A camera turret needs an inner frame that rocks on its tilt axis and carries both halves of the shell. From the point where the tilt axis crosses the pan axis (x rearward, y right, z up): a servo horn's face lies at y 19.6 with a 12 mm arm pointing forward, and a clamp block holds it with two M3 at x -12.5, z ±6. On the left the axis runs in an upright between y -15.5 and -12, on a 3 x 12 steel pin. As the table rocks, the servo and its upright sweep x -14 to 12, y ±12 and up to z 15. The roof's four bosses land at z 13 at x -29 and 16, y ±17, two of them with 6.2 spigots; the lower shell's pillars meet z 7.6 at (-28, 7) and (26, ±6). All these screws are M3; the horn's own, through the cheek on the axis, is M2. With the roof off and the turret turned about 35° left, a driver must pass straight down at (-32.5, -9) to a screw in the hull's deck. A hand presses 50 N on the roof, and the servo stalls at 0.16 N m. Fifty a year, indoors.

The servo stands where a plate would naturally go, so the table is a frame: 5.4 thick, 56 x 46, round a 32 x 29 window. A tongue at the rear reaches the lower shell's two pillars.

Two cheeks hang from it. The right one is 3.4 thick and backs the horn. Clamped 12.5 mm from the axis, the arm passes the stall torque on as 13 N. The left cheek is 6 thick and grips the pin in a hole drilled and reamed to 2.98, so the pin turns in the upright and not here.

The roof's nuts slide into four deeper pods from the sides. Its spigots enter one round seat and one slot, on a diagonal, which locates the roof without a fight over spacing.

I print it in PLA, top face down, with the cheeks upright. A round notch, 7 mm across, interrupts the front edge and lets the driver through to the deck screw.

CAD program (CadQuery, mm):

```python
"""Tilt table. Carries the turret's shells; the horn is clamped to its right cheek"""

import math
import cadquery as cq

M3_HOLE = 3.4
NUT_HEX = 2.4
NUT_POCKET = 5.7
NUT_SLOT_T = 4.4
M2_HOLE = 2.3
M2_BORE = 4.6
FIT = 0.2
SCATTER = 0.4
LAYER = 0.2
SPIGOT_D = 6.2
SPIGOT_L = 1
TOWER_W = 10
HORN_TOP = 15.2
TILT_SERVO_Y = 4.4
PIVOT_GRIP = 2.98
HORN_Y = TILT_SERVO_Y + HORN_TOP
CHEEK_R, CHEEK_L, HORN_SEAT = (HORN_Y, 23), (-22, -16), 22.2
TABLE_TOP, TABLE_SCREWS = 13, [(-28, 7), (26, -6), (26, 6)]
POD_W, POD_Z = 9.6, 4.4  # pillars and pods that hold the turret's nuts
DRIVER_AT, DRIVER_D = (-32.5, -9), 7  # with the turret turned left, a driver passes here to the deck screw under it
CLAMP_X = -12.5
CLAMP_Z = 6
CLAMP_W = 10
PART_Z = 7.6
ROOF_SCREWS = [(x, y) for x in (-29, 16) for y in (-17, 17)]


def rounded_plate(x, length, width, radius):
    """A plate with rounded corners, as thick as the table, centred at x."""
    return (
        cq.Workplane("XY", origin=(x, 0, PART_Z))
        .box(length, width, TABLE_TOP - PART_Z, centered=(True, True, False))
        .edges("|Z")
        .fillet(radius)
    )


def cheek(ys, points):
    return cq.Workplane("XZ", origin=(0, ys[1], 0)).polyline(points).close().extrude(ys[1] - ys[0])


def nut_slot(x, y):
    """Room for an M3 nut that slides in from the side."""
    place = cq.Plane((x, y, PART_Z + NUT_HEX), (0, math.copysign(1, y), 0), (0, 0, -1))
    tail = cq.Workplane(place).center(TOWER_W / 2, 0).rect(TOWER_W, NUT_POCKET).extrude(NUT_SLOT_T)
    return (
        cq.Workplane(place)
        .polygon(6, NUT_POCKET / math.cos(math.pi / 6))
        .extrude(NUT_SLOT_T)
        .union(tail)
    )


def bridge(point, span, across=(1, 0, 0)):
    """Two steps, a layer high each, in the ceiling of a pocket: the printer bridges them round the hole."""
    place = cq.Plane(point, across, (0, 0, 1))
    inner = cq.Workplane(place).rect(M3_HOLE, M3_HOLE).extrude(-2 * LAYER)
    return cq.Workplane(place).rect(span, M3_HOLE).extrude(-LAYER).union(inner)


front, rear = ROOF_SCREWS[0][0], ROOF_SCREWS[-1][0]
table = rounded_plate((front + rear) / 2, rear - front + 11, 2 * CHEEK_R[1], 5).union(
    rounded_plate(TABLE_SCREWS[-1][0] - 4, 18, 2 * TABLE_SCREWS[-1][1] + POD_W, 4)
)

# Windows for the tilt servo and for the restraint
table = table.cut(rounded_plate(0, 32, 29, 2)).cut(
    cq.Workplane("XY", origin=(CLAMP_X, HORN_Y - 4, PART_Z))
    .rect(CLAMP_W + 1, 8)
    .extrude(TABLE_TOP - PART_Z)
)

table = table.union(
    cq.Workplane("XY", origin=(0, 0, POD_Z))
    .pushPoints(ROOF_SCREWS)
    .rect(POD_W, POD_W)
    .extrude(TABLE_TOP - POD_Z)
)
table = table.cut(
    cq.Workplane("XY", origin=(*DRIVER_AT, POD_Z)).circle(DRIVER_D / 2).extrude(TABLE_TOP - POD_Z)
)

table = table.union(
    cheek(
        CHEEK_R,
        [(front + 4, PART_Z), (CLAMP_X - 6, -CLAMP_Z - 4.5), (CLAMP_X + 5, -CLAMP_Z - 4.5), (4, -5), (rear - 4, PART_Z)],
    )
).union(cheek(CHEEK_L, [(-9, PART_Z), (-4.5, -5.5), (4.5, -5.5), (9, PART_Z)]))

# Horn screw and clamp screws in the right cheek
right = cq.Workplane("XZ", origin=(0, CHEEK_R[1], 0))
table = (
    table.cut(right.circle(M2_HOLE / 2).extrude(CHEEK_R[1] - HORN_Y))
    .cut(right.circle(M2_BORE / 2).extrude(CHEEK_R[1] - HORN_SEAT))
    .cut(
        right.pushPoints([(CLAMP_X, -CLAMP_Z), (CLAMP_X, CLAMP_Z)])
        .circle(M3_HOLE / 2)
        .extrude(CHEEK_R[1] - HORN_Y)
    )
)

# Pivot in the left cheek, with a lead-in at its mouth
lead = 0.3
table = table.cut(
    cq.Workplane("XZ", origin=(0, CHEEK_L[1], 0)).circle(PIVOT_GRIP / 2).extrude(CHEEK_L[1] - CHEEK_L[0])
).cut(
    cq.Workplane(
        obj=cq.Solid.makeCone(
            PIVOT_GRIP / 2 + lead, PIVOT_GRIP / 2, lead, cq.Vector(0, CHEEK_L[0], 0), cq.Vector(0, 1, 0)
        )
    )
)

table = table.cut(
    cq.Workplane("XY", origin=(0, 0, POD_Z))
    .pushPoints(ROOF_SCREWS + TABLE_SCREWS)
    .circle(M3_HOLE / 2)
    .extrude(TABLE_TOP - POD_Z)
)
for x, y in ROOF_SCREWS:
    table = table.cut(nut_slot(x, y)).cut(bridge((x, y, PART_Z + NUT_HEX - NUT_SLOT_T), NUT_POCKET))

# Seats for the two spigots, in the face on the bed: a round one locates, and a slot in line with it sets the angle
near, far = cq.Vector(*ROOF_SCREWS[0], TABLE_TOP), cq.Vector(*ROOF_SCREWS[-1], TABLE_TOP)
along = far - near
d = SPIGOT_D + FIT
table = table.cut(cq.Workplane("XY", origin=near.toTuple()).circle(d / 2).extrude(-SPIGOT_L)).cut(
    cq.Workplane(cq.Plane(far, along, (0, 0, 1))).slot2D(2 * SCATTER + d, d).extrude(-SPIGOT_L)
)
for point in (near, far):
    table = table.cut(bridge(point - cq.Vector(0, 0, SPIGOT_L), d, cq.Vector(0, 0, 1).cross(along)))

result = table
```
